A lifting trolley in a mast must tell a fixed inductive sensor that it has reached the end of its travel. Take the inner face of the trolley's steel side wall as datum. The sensor's face is 26 mm wide and 40 mm high, its centre lies 27 mm from the wall, and it senses steel up to 8 mm away. The target should pass 4 mm in front of it, at 82 mm/s, and be centred on it at the end of travel, 30 mm from the trolley's end. There a rubber buffer 40 mm across, centred 11 mm from the wall, meets the trolley. A chain runs 58 mm from the wall. With one target for each end of travel, 240 a year are needed.

A plain steel plate is all that the sensor needs. It is 4 mm S235, laser-cut to 40 x 60 mm and welded by one long edge to the side wall.

The 40 mm width reaches just to the far edge of the sensor's face and stays 18 mm clear of the chain. The 60 mm height covers the 40 mm face with 10 mm to spare at each end, so a small overrun doesn't lose the signal. Its edge reaches the sensor's centre 30 mm before the end of travel, about 0.37 s at full speed. Its end is flush with the trolley's, so the buffer presses on both. The corners are rounded by 2 mm.

The model, in FreeCAD:

```python
"""Limit flag."""

import FreeCAD as App
import Part
from FreeCAD import Vector

LIMIT_FLAG = (40, 60, 4)

w, h, t = LIMIT_FLAG
radius = 2

flag = Part.makeBox(w, h, t, Vector(-w / 2, -h / 2, 0))

# its corners rounded
corners = [
    e for e in flag.Edges
    if abs(e.BoundBox.ZLength - t) < 0.01
    and e.BoundBox.XLength < 0.01
    and e.BoundBox.YLength < 0.01
]
flag = flag.makeFillet(radius, corners)

result = flag
Part.show(result)
```
